This part joins the 12.7 mm deck of a slewing glass lifter to the turning ring of its slew drive, and two upright tower plates stand across its top. The ring is 360 mm in diameter with eight M16 threads, 35 mm deep, on a 320 mm circle, and takes M16 x 100 bolts that stand on 40 mm sleeves; the deck's underside lies 5 mm above the ring's face, and a 116 mm swivel flange comes up through the centre, driven by a fork that needs two M8 threads 85 mm ahead of the axis and 35 to each side. It passes 25 kN m of tipping moment outdoors, must hold the ring flat and central, and is needed 30 times a year.

A 12.7 mm deck is too thin to bolt a slewing ring to, and welding would leave it uneven. I let a 400 mm disc of 31.75 mm S355 into the deck, weld it, weld the tower plates across its top, and only then face its underside to 28 mm, since their welds would pull a finished seat out of flat. The cut stops at 360.1 mm diameter, so the rim left standing, nearly 4 mm high, centres the ring with 0.1 mm of play.

With 28 mm of seat under a 40 mm sleeve, each bolt clamps 68 mm, just over four diameters, and still has 32 mm in the ring. The moment pulls the worst bolt with 4 × 25/(8 × 0.32) = 39 kN, well within the preload of a class 10.9 M16.

The bolt holes are 17.5 mm. A 120 mm hole in the middle clears the swivel's flange by 2 mm all round. The fork's two M8 threads go straight into the plate, and the rim has four 6 mm holes for clamping.

The part in build123d (millimetres):

```python
"""Slew seat. Let into the deck, and drawn face up: the recess centres the slew ring."""

import math
from build123d import *

T32 = 31.75
CLEARANCE = {3: 3.4, 4: 4.5, 5: 5.5, 6: 6.6, 8: 9, 10: 11, 12: 13.5, 16: 17.5, 20: 22}
CLAMP_HOLE = 6  # large plates are screwed to the mill's table for boring or facing
HOSE_WAY = 120
SEAT_T = 28
SEAT_D = 400
PILOT_PLAY = 0.1
SLEW_RING_D = 360
SLEW_OUTER_BOLTS = 160
SLEW_BOLTS = 8
FORK_SCREWS = [(35, -85), (-35, -85)]


def rim(corners, closed=True):
    """Lines and arcs through the corners (x, y) or (x, y, radius)."""
    points, turns = [Vector(*c[:2]) for c in corners], []
    for k, (corner, here) in enumerate(zip(corners, points)):
        if len(corner) < 3 or not corner[2]:
            turns.append((here, None, here))
            continue
        back, on = (points[k - 1] - here).normalized(), (points[(k + 1) % len(points)] - here).normalized()
        half = math.acos(back.dot(on)) / 2
        run = corner[2] / math.tan(half)
        turns.append((here + back * run, here + (back + on).normalized() * (corner[2] / math.sin(half) - corner[2]), here + on * run))
    edges = []
    for k, (start, middle, end) in enumerate(turns):
        if middle is not None:
            edges.append(Edge.make_three_point_arc(start, middle, end))
        following = turns[(k + 1) % len(turns)][0]
        if (closed or k < len(turns) - 1) and (following - end).length > 1e-6:
            edges.append(Edge.make_line(end, following))
    return Wire(edges)


class Outline(BaseSketchObject):
    """A polygon whose corners may carry a radius."""

    def __init__(self, *corners, mode=Mode.ADD):
        face = Face(rim(corners))
        super().__init__(face if face.normal_at().Z > 0 else -face, mode=mode)


def ring_of(radius, count, start=0, centre=(0, 0)):
    return [(centre[0] + radius * math.cos(a), centre[1] + radius * math.sin(a)) for a in (math.radians(start + 360 * k / count) for k in range(count))]


def holes(d, *centres):
    with Locations(*centres):
        Circle(d / 2, mode=Mode.SUBTRACT)


SEAT_CLAMPS = ring_of(SEAT_D / 2 - 9, 4, 45)

recess = (SLEW_RING_D + PILOT_PLAY) / 2
with BuildPart() as seat:
    with BuildSketch():
        Circle(SEAT_D / 2)
        holes(HOSE_WAY, (0, 0))
        holes(CLEARANCE[16], *ring_of(SLEW_OUTER_BOLTS, SLEW_BOLTS))
        holes(8, *FORK_SCREWS)
        holes(CLAMP_HOLE, *SEAT_CLAMPS)
    extrude(amount=T32)
    with BuildSketch(Plane.XZ):
        Outline((0, SEAT_T), (recess, SEAT_T), (recess, T32 - 1), (recess + 1, T32), (0, T32))
    revolve(axis=Axis.Z, mode=Mode.SUBTRACT)

result = seat.part
```
